A fan rotor is balanced in two planes. In the motor's plane, weight is added to an aluminium shell, which has a ring of holes for it, before the rotor goes into the motor.

- Holes: 6.00 mm diameter, through a 6 mm deck, at 82.5 mm radius.
- The holes lie between cooling fins that leave 24 mm of clear width.
- One part should correct at least 600 g·mm.
- It must stay put at 3,560 rpm and at motor temperature, and be fitted from the outside with a simple press.
- Damp air; surfaces are wiped with dilute alcohol.
- Allow one per fan, so 3,000 a year.

600 g·mm at 82.5 mm needs 7.3 g. Steel puts that into a small head, and free-cutting 11SMnPb30 bar is turned and parted in one go, then zinc plated.

The head is 12 mm in diameter and 8 mm high. With the shank it weighs 1,080 mm³ × 7.85 mg = 8.5 g, which corrects 700 g·mm. It leaves 6 mm to the fins on either side for the press tool.

The shank is 6.08 mm, to be knurled, and fills the 6 mm deck without standing out below. Its end has a 0.5 mm chamfer to start it in the hole. At 3,560 rpm the plug pulls outward with 0.0085 × 0.0825 × 373² = 98 N. That acts across the shank, not along it, so it doesn't draw the plug out.

CAD program (OpenSCAD, mm):

```openscad
// Balance plug.

$fn = 96;

DECK_T = 6;
PLUG_D = 6;
PLUG_HEAD = 12;
PLUG_HIGH = 8;
PLUG_FIT = 0.08;

shank = (PLUG_D + PLUG_FIT) / 2;
head = PLUG_HEAD / 2;

rotate_extrude()
    polygon([
        [0, -DECK_T],
        [shank - 0.5, -DECK_T],
        [shank, 0.5 - DECK_T],
        [shank, 0],
        [head, 0],
        [head, PLUG_HIGH],
        [0, PLUG_HIGH]
    ]);
```
